Needed: 40,000 swivel pins a year, two for each robotic mower. Each joins a caster's fork to the chassis, turns endlessly, and lets the caster drop 8 mm when the nose is lifted. With z = 0 at the underside of the chassis bush's flange, the fork's 7.75 mm seat runs from z = −13.5 to 0 and is fitted from below. The bush, 8 mm bore, runs from 0 to 25, and the boss round it ends at 27. The drop must end against that boss. A magnet, 8 mm in diameter and 3 mm thick, is glued on top, under a rubber boot whose roof is at z = 42.3. Below the fork the wheel rises to z = −17.3 at 6 mm from the axis. A knock can push 65 N sideways at the ground, z = −79. Rain and grass juice reach the lower end.

The knock sets the diameter. At the bush's mouth it bends the pin with 65 x 79 = 5,100 N mm, and a 7.8 mm pin then sees 110 MPa, about half the yield of 304 stainless. The same 7.8 mm gives 0.2 mm of play in the bush and a 0.05 mm press in the fork.

The head is 12 mm wide and 2.4 mm thick. It bears on the fork's underside, so the fork cannot pull off downward, and it clears the wheel by 1.4 mm.

A groove for a 7 mm clip starts at z = 35, which is 8 mm above the boss. The pin ends at z = 38.5, so the magnet's top stays 0.8 mm below the boot's roof.

A plain headed pin suits cold heading from wire. The groove is rolled, so nothing has to be turned.

The model, in build123d:

```python
"""Caster stem. The underside of the chassis bush's flange, z = 0 in the brief, lies at z = 86 here."""

from build123d import *

DROP = 8
FORK_ZS = (72.5, 76, 79.5, 86)
BUSH_ZS = (87, 113)
STEM_TOP = 124.5


def turned(profile):
    """The solid that a profile of (radius, z) sweeps round the z axis."""
    return Solid.revolve(Face(Wire.make_polygon([(r, 0, z) for r, z in profile])), 360, Axis.Z)


STEM_ROD = 7.8
CLIP_Z = BUSH_ZS[1] + DROP


def pin_profile(d, head, start, end, groove=None):
    """A headed pin from the face under its head to its end; a groove is its diameter, start and width."""
    (head_d, high), r = head, d / 2
    notch = [(r, groove[1]), (groove[0] / 2, groove[1]), (groove[0] / 2, sum(groove[1:])), (r, sum(groove[1:]))] if groove else []
    return [(0, start - high), (head_d / 2 - 0.4, start - high), (head_d / 2, start - high + 0.4), (head_d / 2, start), (r, start), *notch,
            (r, end - 0.5), (r - 0.5, end), (0, end)]


STEM, STEM_GROOVE = (STEM_ROD, (12, 2.4), FORK_ZS[0], STEM_TOP), (7, CLIP_Z, 0.95)  # for DIN 6799 clips

with BuildPart() as stem:
    add(turned(pin_profile(*STEM, STEM_GROOVE)))

result = stem.part
```
